Please design the front and outer side of a sweeper's right lift post. From the machine's centre, x runs outward, y rearward, z up from the floor.

It stands on a fender at z 425. An inner cheek (x 432 to 438) closes the other side. The front lies flush with the frame at y 950, the outer face at x 541. The cap's underside rises from y 953, z 1410 to y 992, z 1452, then runs level.

Three 30 mm pins cross post and cheek at (y, z) 1020, 1320 (lift arm); 1045, 1422 (tipping cylinder); and 1000, 480 (lift cylinder, centred on x 466). M6 screws keep them, 38 mm behind the upper two and above the lowest. Arm and cylinders swing out rearward.

The lift cylinder pushes with 15.1 kN; allow the same at the arm's pin. An M6 shroud screw enters the front at x 521, z 1050, an M6 x 8 screw at x 483, z 1373, and a safety wire ties on at y 1085, z 860. It works indoors, 1,200 a year.

The arm and cylinders need an open back, so a closed tube is out. One plate forms the front and the outer side, bent once with an 8 mm inside radius. That saves a long corner weld and gives the machine a round outer corner.

It is 6.35 mm S235, laser-cut; the three pin holes are drilled in line with the cheek's after welding. The lift cylinder sits near the cheek, so this side takes 15.1 × 31 / 103 = 4.5 kN, or 24 MPa on a 30 mm pin. If the arm's pin put its whole 15.1 kN here, it would be 15,100 / (30 × 6.35) = 79 MPa, still well below yield.

The side is 150 mm deep, which leaves 40 mm of plate behind the rearmost pin. Its top follows the cap's slope for welding, and so does the top of the bend, which rises from z 1410 to 1423. A bend that stopped level with the front would leave a wedge open under the cap at the outer corner, 12 mm long and up to 13 mm high, too wide to weld. The laser cuts this edge square, to its line on the outer face. The keeper holes are tapped M6: they are drawn at 6 mm, but drilled at 5. The shroud's is a 6.6 mm clearance hole, the wire's 8 mm. The shroud's edge is only 2 mm from the bend, which would pull it out of shape, so it is drilled after bending. The front also has two 9 mm holes and another tapped M6.

CAD program (FreeCAD, mm):

```python
"""Right post. It is drawn at positive x and mirrored at the end, so outward is -x in the result."""

import math
import FreeCAD as App
import Part
from FreeCAD import Vector

X = Vector(1, 0, 0)
Y = Vector(0, 1, 0)
Z = Vector(0, 0, 1)


def polar(length, angle):
    angle = math.radians(angle)
    return Vector(length * math.cos(angle), length * math.sin(angle), 0)


PLATE = 4.76
HEAVY = 6.35
THICK = 9.53
BEND = {PLATE: 6, HEAVY: 8, THICK: 13}  # inside radius on the brake
CLEAR = {3: 3.4, 4: 4.5, 5: 5.5, 6: 6.6, 8: 9, 10: 11, 12: 13.5}  # clearance holes
BACK_Y = 950  # front face of posts and bulkhead
SIDE_IN = 422
SIDE_OUT = SIDE_IN + THICK
FENDER_Z = 425
POST_OUT, POST_BACK, POST_TOP, POST_BEVEL = 541, 1100, 1457, (1410, 992)
POST_X = (SIDE_OUT + POST_OUT) / 2
POST_HOLES = [(455, 1199), (495, 1199)]
POST_SCREW = (483, 1373)
LIFT_PIVOT = Vector(1020, 1320, 0)
CRANK = polar(105, 76)
LIFT_FOOT = Vector(1000, 480, 0)
PIN_D = 30
FLAG_LONG, FLAG_TURNS = 38, (0, 0, 90)  # from a pin to the screw that keeps it, and which way
POST_PINS = (LIFT_PIVOT, LIFT_PIVOT + CRANK, LIFT_FOOT)
LANYARD_AT = (1085, 860)
LANYARD_HOLE = 8
SHROUD_STAY = (35, 1050)


def rounded(corners):
    """A face through corners (x, y, z) or (x, y, z, radius)."""
    points, spans = [Vector(*c[:3]) for c in corners], []
    for k, corner in enumerate(corners):
        here, radius = points[k], corner[3] if len(corner) > 3 else 0
        back = (points[k - 1] - here).normalize()
        on = (points[(k + 1) % len(points)] - here).normalize()
        half = back.getAngle(on) / 2
        reach = radius / math.tan(half)
        middle = None
        if radius:
            middle = here + (back + on).normalize() * (radius / math.sin(half) - radius)
        spans.append((here + back * reach, middle, here + on * reach))
    edges = []
    for (start, middle, end), (following, _, _) in zip(spans, spans[1:] + spans[:1]):
        if middle is not None:
            edges.append(Part.Arc(start, middle, end).toShape())
        if (following - end).Length > 1e-6:
            edges.append(Part.LineSegment(end, following).toShape())
    return Part.Face(Part.Wire(edges))


def drill(diameter, points, way, depth):
    """Holes of one diameter through one wall: they start at the points and run along way."""
    return [Part.makeCylinder(diameter / 2, depth + 1, Vector(*p) - way * 0.5, way) for p in points]


def post_side(front):
    """A post seen from the side, from y = front backward; its cap lies on the slope."""
    (low, bevel), top, foot = POST_BEVEL, POST_TOP - PLATE, BACK_Y + 3
    return [(front, FENDER_Z), (POST_BACK, FENDER_Z), (POST_BACK, top, 20), (bevel, top, BEND[PLATE]), (front, low + (top - low) * (front - foot) / (bevel - foot))]


inner, back, flat = POST_OUT - HEAVY, BACK_Y + HEAVY, BACK_Y + HEAVY + BEND[HEAVY] + 1

# front flange and bend
front = rounded([
    (inner, flat, FENDER_Z),
    (inner, back, FENDER_Z, BEND[HEAVY]),
    (SIDE_OUT, back, FENDER_Z),
    (SIDE_OUT, BACK_Y, FENDER_Z),
    (POST_OUT, BACK_Y, FENDER_Z, BEND[HEAVY] + HEAVY),
    (POST_OUT, flat, FENDER_Z),
]).extrude(Z * (POST_TOP - FENDER_Z))

# the top of the bend, which follows the cap's slope
low, bevel = POST_BEVEL
bend_x = inner - BEND[HEAVY] - 1
above_flange = Part.makeBox(bend_x, flat - BACK_Y + 2, POST_TOP - low + 1, Vector(0, BACK_Y - 1, low))
above_bend = rounded([
    (bend_x, BACK_Y - 1, low),
    (bend_x, BACK_Y + 3, low),
    (bend_x, bevel, POST_TOP - PLATE),
    (bend_x, bevel, POST_TOP + 1),
    (bend_x, BACK_Y - 1, POST_TOP + 1),
]).extrude(X * (POST_OUT + 1 - bend_x))
front = front.cut(above_flange).cut(above_bend)

# side plate
plate = rounded([(inner, *corner) for corner in post_side(flat)]).extrude(X * HEAVY)
piece = front.fuse(plate).removeSplitter()

flags = [p + polar(FLAG_LONG, turn) for p, turn in zip(POST_PINS, FLAG_TURNS)]
holes = drill(PIN_D, [(inner, p.x, p.y) for p in POST_PINS], X, HEAVY)
holes += drill(6, [(inner, p.x, p.y) for p in flags], X, HEAVY)
holes += drill(LANYARD_HOLE, [(inner, *LANYARD_AT)], X, HEAVY)
holes += drill(CLEAR[8], [(x, BACK_Y, z) for x, z in POST_HOLES], Y, HEAVY)
holes += drill(CLEAR[6], [(POST_X + SHROUD_STAY[0], BACK_Y, SHROUD_STAY[1])], Y, HEAVY)
holes += drill(6, [(POST_SCREW[0], BACK_Y, POST_SCREW[1])], Y, HEAVY)
piece = piece.cut(holes)

result = piece.mirror(Vector(0, 0, 0), X)
Part.show(result)
```
